The hollow upper arm of a robot has two openings in its outer face, left by the casting core. They are never needed again and must be closed for good.
- Both lie in a flat-bottomed recess, 96 mm wide at its floor, that runs out into a round cup at each end of the arm.
- Datum: a point on the recess's centre line near its lower end. The openings are 64 mm wide and reach from 130 to 270 mm and from 420 to 560 mm.
- At its sides the recess is up to about 8 mm deep, but it grows shallow toward its ends: 1.8 mm at 16 mm below the datum, 3 mm at 8 mm below it, 3.1 mm at 612 mm above it and 1.4 mm at 642 mm. On the centre line its floor ends at the cups, 5 mm below the datum and 626 mm above it.
- This face sweeps past fixtures, so nothing may stand out that could catch.
- IP54, with dust and splashes; no load except a chance knock.
- One per arm, 400 arms a year.

One strip over both openings is simpler than two lids, and it lies neatly in the recess. It is laser cut from 2 mm aluminium sheet, which expands with the aluminium arm and withstands a knock over a 64 mm gap.

Since it never comes off, I bond it. There are no screw heads to catch and no holes to seal. At 95 mm wide it drops into the recess with about half a millimetre at each side, and leaves 15.5 mm of bonding face beside each opening.

The strip is 620 mm long over its tips. Both ends are hollowed to a 90 mm radius, so that they follow the round cups.

The recess grows too shallow for a strip that runs right out to the cups. At 658 mm its corners would stand out of the arm's face, by 0.2 mm at the lower end and 0.6 mm at the upper, plus the adhesive, and could catch; the upper end would also jut 4 mm over its cup. So the strip ends at 4 and 600 mm on the centre line, and its corners lie about 1 mm below the face, less the adhesive. That leaves 9 mm of the recess's floor bare before the lower cup and 26 mm before the upper.

CAD program (build123d, mm):

```python
"""Arm strip."""

from build123d import *

STRIP_W = 96
STRIP_T = 2
STRIP_ENDS, STRIP_END_R = (4, 600), 90  # on the centre line; the corners reach 12 further, where the recess is still 3 deep

with BuildPart() as strip:
    with BuildSketch():
        with Locations((0, sum(STRIP_ENDS) / 2)):
            Rectangle(STRIP_W - 1, STRIP_ENDS[1] - STRIP_ENDS[0] + 24)
        with Locations((0, STRIP_ENDS[0] - STRIP_END_R), (0, STRIP_ENDS[1] + STRIP_END_R)):
            Circle(STRIP_END_R, mode=Mode.SUBTRACT)
    extrude(amount=STRIP_T)

result = strip.part
```
